Riders bring a cabin bag of up to 10 kg, and it travels on a folding shelf behind the wheelchair's backrest. You are designing the surface it stands on.

The shelf's frame is a U of 22 mm steel tube. Measured from the ends of its legs: the legs' centres are 392 mm apart, the crosspiece's centre is 262 mm out, and the bends have a 60 mm centre-line radius. 5.5 mm holes go through each leg at 100 and 170 mm, square to the surface. The frame pivots at 50 mm; keep everything below 65 mm free for the bolts there. Fixed brackets stand close outside, 417 mm apart.

The bag may be dropped on it, and the shelf folds up against people's legs, so no sharp corners. Sixty a year will do.

The frame supports three sides, so the surface can be a flat sheet. I cut it from 4 mm 5052, which doesn't rust when the paint is scratched.

As a worst case I ignore the crosspiece and put all 98 N on the middle of the 392 mm span: 9.6 N m on a sheet 196 mm wide, which gives 18 MPa. The alloy yields at about 190, so there is a wide margin for twice the load, which is what a bag gives when it is let go just touching the sheet. A real drop is worse: the strip gives only 1.7 mm under the bag's weight at its middle, so a fall of 50 mm makes nearly nine times the load, about 160 MPa, which is still below yield. With the load spread out, the same strip sags by about 1 mm; the crosspiece reduces that.

The drop sets the thickness. A 2 mm sheet would carry the standing bag at 73 MPa and weigh 0.4 kg less, but by the same worst-case sum a fall of 50 mm would make about 290 MPa in it and bend it for good; 3 mm would still come to 200.

The four bolts pass through a 3 mm panel under the frame, the 22 mm tube and this sheet. With a lock nut that takes just over 35 mm, so I ask the frame's designer for M5 x 40 bolts instead of M5 x 35.

The sheet runs from 72 to 268 mm and is 408 mm wide. Its side edges end on top of the tube, inside the tube's outer line, and clear the brackets by 4.6 mm. The outer corners have a 67 mm radius, which follows the bends. Four 5.5 mm holes match the legs.

The model, in CadQuery:

```python
"""Shelf plate."""

import cadquery as cq

SIDES = (1, -1)
CLEAR = {3: 3.4, 4: 4.5, 5: 5.5, 6: 6.6, 8: 9.0}  # ISO 273 medium
SHEET_T = 4  # a bag that falls 50 would bend 2 or 3 for good
TUBE = 25
SEAT_X = 196
FRAME_OUT = SEAT_X + TUBE / 2
HOOP_D = 22
HOOP_HEIGHT = 262
HOOP_R = 60
WASHER_T = 1.6
HOOP_X = FRAME_OUT - WASHER_T - HOOP_D / 2
PANEL_FROM, PANEL_BOLTS = 72, (100, 170)


def make_shelf_plate():
    return (
        cq.Workplane("XY", origin=(0, PANEL_FROM, 0))
        .box(2 * HOOP_X + 16, HOOP_HEIGHT + 6 - PANEL_FROM, SHEET_T, centered=(True, False, False))
        .edges("|Z and >Y")
        .fillet(HOOP_R + 7)
        .edges("|Z and <Y")
        .fillet(8)
        .faces(">Z")
        .workplane(origin=(0, 0, 0))
        .pushPoints([(side * HOOP_X, s) for side in SIDES for s in PANEL_BOLTS])
        .hole(CLEAR[5])
    )


result = make_shelf_plate()
```
